A lid over an oil bath weighs 7.5 kg and is lifted by two pulls, one near each side. Datum: the lid's top face. The lid is 1.5 mm coated steel with an opening for each pull, 34.6 x 112.6 mm, corners 3 mm. Fingers must get a hold without anything standing more than 5 mm proud. Below the lid there is room for 25 mm. One pull may briefly take the whole 75 N. It is fitted from above by hand, without tools, and must not come out when the lid is lifted. Splashed oil should not collect in it. It sees oil mist and about 65 °C. Six per tank, 1,800 a year.

Finger pocket, snap arms and flange in one piece call for a moulding. PA6 stands oil and 65 °C and is tough enough to snap.

The flange is 40 x 130 mm and 3.5 mm high, and covers the opening. The cup below is 34 x 112 mm and 20 mm deep, with walls of about 2.5 mm and draft. Along one side an 8.4 mm lip overhangs the pocket for the fingers. The space beneath it is open at the bottom, which lets the mould's core form the lip and lets oil drain.

Each end wall has a 12 mm wide arm, rooted at the bottom and free at the top. Its barb catches 0.8 mm under the lid. Lifting therefore presses the arm toward its root and cannot bend it free. Snapping in strains it by about 1.5 x 2.5 x 0.8 / 14² = 1.5%, which PA6 bears.

1,800 a year is few for a mould with two slides; that cost is still open.

CAD program (CadQuery, mm):

```python
"""Pull. Recessed pull with a finger lip on +x; an arm in each end wall snaps under the lid."""

import math

import cadquery as cq

SHEET = 1.5
PULL, CUP, PULL_WALL, PULL_LIP = (40, 130, 3.5), (34, 112, 20), 2.5, 9  # pocket and finger lip
ARM_W, ARM_L, ARM_SLOT, BARB, PULL_PLAY = 12, 16, 2, 0.8, 0.3


def rounded(width, height, radius):
    return cq.Sketch().rect(width, height).vertices().fillet(radius)


def pull_pocket():
    """The room for the fingers, open at the top."""
    return (
        cq.Workplane("XY", origin=(-PULL_LIP / 2, 0, PULL[2]))
        .placeSketch(rounded(CUP[0] - 2 * PULL_WALL - PULL_LIP, CUP[1] - 2 * PULL_WALL + 0.3, 2))
        .extrude(PULL_WALL - PULL[2] - CUP[2], taper=2)
        .faces("<Z")
        .edges()
        .fillet(0.8)
    )


end, grip = CUP[1] / 2, SHEET + 0.4


def arm_outline(inset):
    """The slot around an arm, with every side moved into the slot by inset."""
    outer, inner = ARM_W / 2 + ARM_SLOT - inset, ARM_W / 2 + inset
    foot, top = inset - ARM_L, inset - grip
    return [
        (-outer, foot),
        (-outer, -inset),
        (outer, -inset),
        (outer, foot),
        (inner, foot),
        (inner, top),
        (-inner, top),
        (-inner, foot),
    ]


plate = (
    cq.Workplane("XY")
    .placeSketch(rounded(*PULL[:2], 4))
    .extrude(2, taper=1)
    .faces(">Z")
    .wires()
    .toPending()
    .extrude(PULL[2] - 2, taper=40)
)
cup = cq.Workplane("XY").placeSketch(rounded(*CUP[:2], 3)).extrude(-CUP[2], taper=2)

# under the lip; it also drains the pocket
lip_room = (
    cq.Workplane("XY", origin=(CUP[0] / 2 - PULL_WALL - 0.4 - (PULL_LIP + 2) / 2, 0, -CUP[2]))
    .placeSketch(rounded(PULL_LIP + 2, CUP[1] - 2 * PULL_WALL - 1.4, 1))
    .extrude(CUP[2], taper=1)
)
pull = plate.union(cup).cut(pull_pocket()).cut(lip_room)

for side in (-1, 1):
    slot = (
        cq.Workplane(cq.Plane(origin=(-PULL_LIP / 2, side * end, 0), xDir=(side, 0, 0), normal=(0, -side, 0)))
        .polyline(arm_outline(0))
        .close()
        .workplane(offset=2 * PULL_WALL)
        .polyline(arm_outline(2 * PULL_WALL * math.tan(math.radians(1))))
        .close()
        .loft(ruled=True)
    )
    tip = side * (end + PULL_PLAY + BARB)
    barb = (
        cq.Workplane("YZ", origin=(-PULL_LIP / 2, 0, 0))
        .polyline([(side * (end - 1), -grip), (tip, -grip), (tip, -grip - 1), (side * (end - 1), -grip - 8)])
        .close()
        .extrude(ARM_W / 2 - 0.5, both=True)
    )
    pull = pull.cut(slot).union(barb)

result = pull
```
